An indoor delivery robot looks ahead with an infrared depth camera behind its front panel. Guests should see a dark face, not a camera.

What this cover needs:
- Hide a camera window 130 wide and 70 high, centred 843 mm above the floor, and pass the camera's infrared.
- Lie flush in the panel. The panel's recess will be cut to its outline, at most 3 mm deep.
- Panel surface: flat for 110 mm each side of the centre, then a corner of radius 85.
- A top cap closes down to 892.4 mm above the floor, out to 165 mm each side.
- Read as one dark shape over at least half of the 390 mm front.
- Fingers, cleaners, and an occasional knock from luggage. 1,000 a year.

Polycarbonate in a black grade that passes infrared meets the two main demands, and it takes knocks better than acrylic. Because the sides run into the panel's corners, where the surface falls back by 3.5 mm, the part is moulded to the curve and not cut from flat sheet.

It is 2.5 mm thick everywhere, so the camera looks through an even wall. The outline is 268 mm wide and runs from 768 to 892 mm, which leaves a seam of 0.4 mm under the cap. That leaves bonding land all round the camera window: 14 mm above, 69 mm at each side and at least 36 mm below.

The lower edge bows down by 17 mm in the middle, for looks. Its two corners are rounded by 3 mm, so they don't chip. The panel's mould doesn't ask for it: there the recess is a raised pad, whose corners can be milled sharp. The top edge lies at the cap, where the gate mark is hidden.

CAD program (FreeCAD, mm):

```python
"""Visor. z = 0 is its lowest point, 768 mm above the floor; the front faces -y."""

import FreeCAD as App
import Part
from FreeCAD import Vector

BODY_W, BODY_L, BODY_R = 195, 228, 85  # half width, half length, corner
BROW_Z = 892
VISOR_W, VISOR_SIDE_Z, VISOR_LOW_Z, VISOR_T = 134, 785, 768, 2.5
WEB_Y = -195


def body_prism(inset, z0, z1):
    """The body's rounded rectangle, set in by so much."""
    w, l = BODY_W - inset, BODY_L - inset
    box = Part.makeBox(2 * w, 2 * l, z1 - z0, Vector(-w, -l, z0))
    uprights = [e for e in box.Edges if e.BoundBox.ZLength > 1]
    return box.makeFillet(BODY_R - inset, uprights)


def visor_prism(grow, z0):
    """The visor's outline, drawn through the front."""
    w, side, low, top = VISOR_W + grow, VISOR_SIDE_Z - z0 - grow, VISOR_LOW_Z - z0 - grow, BROW_Z - z0 + 5
    left, right = Vector(-w, WEB_Y, side), Vector(w, WEB_Y, side)
    sides = Part.makePolygon([left, Vector(-w, WEB_Y, top), Vector(w, WEB_Y, top), right])
    arc = Part.Arc(right, Vector(0, WEB_Y, low), left).toShape()
    outline = Part.Wire(sides.Edges + [arc])
    prism = Part.Face(outline).extrude(Vector(0, -50, 0))
    corners = [e for e in prism.Edges if abs(e.CenterOfMass.z - side) < 0.01]
    return prism.makeFillet(3 + grow, corners)


high = BROW_Z - VISOR_LOW_Z
part = body_prism(0, -1, high)
part = part.cut(body_prism(VISOR_T, -1, high))
part = part.common(visor_prism(0, VISOR_LOW_Z))

result = part
Part.show(result)
```
